Design the fixing points for the plastic covers on the trainer's column. The column is a steel tube with 3 mm walls. The inside of each cover lies 22 mm off the tube's side, and bought M4 hexagon standoffs, 16 mm long with an 8 mm stud and 7 mm across flats, bridge most of that.

A post slides up and down inside the tube, and cables hang in a loop below it and rise through it, so nothing may stick out on the inside. The points carry only the cover and the knocks it gets. Covers come off for service. There are six points on each trainer, 1,800 a year. The centre of the lowest one on each side lies 8 mm from the edge of a 5 mm thick gusset, which is welded to the tube's side.

Screwed straight into the tube, the 8 mm stud would stand 5 mm proud inside, where the post and cables run. A raised disc solves that and fills the gap: 22 − 16 = 6 mm thick.

The stud then has 6 mm of M4 thread, more than eight turns. Its last 2 mm end within the tube's own 3 mm wall, in a clearance hole.

The disc is 14 mm across. That leaves about 3 mm around the standoff's corners, so the weld at the disc's foot stays clear of the seating face. The lowest disc on each side stands only 8 − 7 = 1 mm from the gusset, and a bead between them would foul it. That disc is welded round the half that faces away, 22 mm of weld, which is plenty for a cover. The gusset's own weld leaves out 20 mm beside the disc. I laser-cut the discs from 6 mm S235 sheet, since 1,800 small round blanks nest well beside the pedal carriers. The thread is tapped once the disc is welded on, which keeps it true and free of spatter.

The model, in CadQuery:

```python
"""Cover boss."""

import cadquery as cq

COVER_BOSS = (14, 6)

result = cq.Workplane("XY").circle(COVER_BOSS[0] / 2).circle(4 / 2).extrude(COVER_BOSS[1])
```
